Below a robot's chest, a removable cover hides the circuit boards and must come off forward while the torso stays up. Take x forward from the wheel axle and z up from the deck. The deck has M3 threads at x -79, y ±118, and is open between y ±105, over the boards. A hatch begins at x -69.6; it carries a box and is lifted off first. Above, a fixed panel starts at z 268 with its front face at x -162 and has M3 threads at z 276, y 0 and ±110. Columns stand at y ±137, and the left one has a strip 0.4 mm thick on its inner face, from z 159 to 207. Behind the cover a motor's front reaches x -170 from z 140 to 233, and an amplifier's x -188 up to z 130. The cover bears only knocks from feet and hands, indoors. One is made a year.

The foot's front and the upper edge lie about 90 mm apart in x, and I bridge them with one sheet. A short foot lies flat on the deck's two sides and bridges the opening between them, where its bend stiffens it. The sheet bends up by 52 degrees and runs in two rolled curves, of 110 and 300 mm radius, into the upright part. The curves give a thin skin stiffness across its width, so 1.21 mm 5052 will do. It is laser-cut, rolled and bent.

At the top it laps 21 mm over the front of the fixed panel. Nothing therefore hooks behind anything, and once the hatch is off it comes away forward after five screws. The foot ends at x -71, just short of the hatch.

It is 272 wide, which leaves 1 mm to each column and 0.6 mm to the strip on the left one. The sheet stays about 8.6 mm ahead of the motor at the closest place and much further from the amplifier.

The model, in CadQuery:

```python
"""Kick panel. With the hatch off, it is drawn forward after five screws and uncovers the power and controller boards.
The audio interface and the rear sonar board under it come out the same way; torso, lift and arms stay in place.
Drawn with z up from the floor; the deck's top lies at z 237.04."""

import cadquery as cq

SKIN = 1.21
DECK = 3.04
CLEAR = {2: 2.4, 2.5: 2.9, 3: 3.4, 4: 4.5, 5: 5.5, 6: 6.6}
SPACER_L = 48
MID_TOP = 186
DECK_Z = MID_TOP + SPACER_L
DECK_TOP = DECK_Z + DECK
HATCH_X = (-70, 34)
PANEL_X = -162
PANEL_Y = 136
PANEL_SLOT_Z = 526
PANEL_LAP = 21  # over the front of the fixed panel


def strip(points, t, plane="XY"):
    """The section of a bent sheet that lies to the left of the points, with every bend to the right;
    a third number is a rolled inside radius."""
    corners = [cq.Vector(*p[:2]) for p in points]
    ways = [(b - a).normalized() for a, b in zip(corners, corners[1:])]
    lefts = [cq.Vector(-way.y, way.x) for way in ways]
    near, far = [], []
    for k in range(1, len(points) - 1):
        r = points[k][2] if len(points[k]) > 2 else t
        a, b = lefts[k - 1], lefts[k]
        centre = corners[k] - (a + b) * (r / (1 + a.dot(b)))
        normals = (a, (a + b).normalized(), b)
        near.append([centre + n * r for n in normals])
        far.append([centre + n * (r + t) for n in normals])

    start, end = corners[0], corners[-1]
    far_start, far_end = start + lefts[0] * t, end + lefts[-1] * t
    section = cq.Workplane(plane).moveTo(start.x, start.y)
    for first, middle, last in near:
        section = section.lineTo(first.x, first.y).threePointArc((middle.x, middle.y), (last.x, last.y))
    section = section.lineTo(end.x, end.y).lineTo(far_end.x, far_end.y)
    for first, middle, last in reversed(far):
        section = section.lineTo(last.x, last.y).threePointArc((middle.x, middle.y), (first.x, first.y))
    return section.lineTo(far_start.x, far_start.y).close()


def holes(plane, pattern, d, depth=8):
    """Holes down from the places of a pattern."""
    return plane.pushPoints(pattern).circle(d / 2).extrude(-depth)


PANEL_FOOT = [(HATCH_X[0] - 9, y) for y in (-118, 118)]
KICK_SCREWS = [(y, PANEL_SLOT_Z - PANEL_LAP + 8) for y in (-110, 0, 110)]

foot, x = DECK_TOP + SKIN, PANEL_X + SKIN
panel = (
    strip([(HATCH_X[0] - 1, foot), (-88, foot), (-140, 305, 110), (x, 470, 300), (x, PANEL_SLOT_Z)], SKIN, "XZ")
    .extrude(PANEL_Y, both=True)
    .cut(holes(cq.Workplane("XY", origin=(0, 0, foot)), PANEL_FOOT, CLEAR[3]))
    .cut(holes(cq.Workplane("YZ", origin=(x, 0, 0)), KICK_SCREWS, CLEAR[3]))
)

result = panel
```
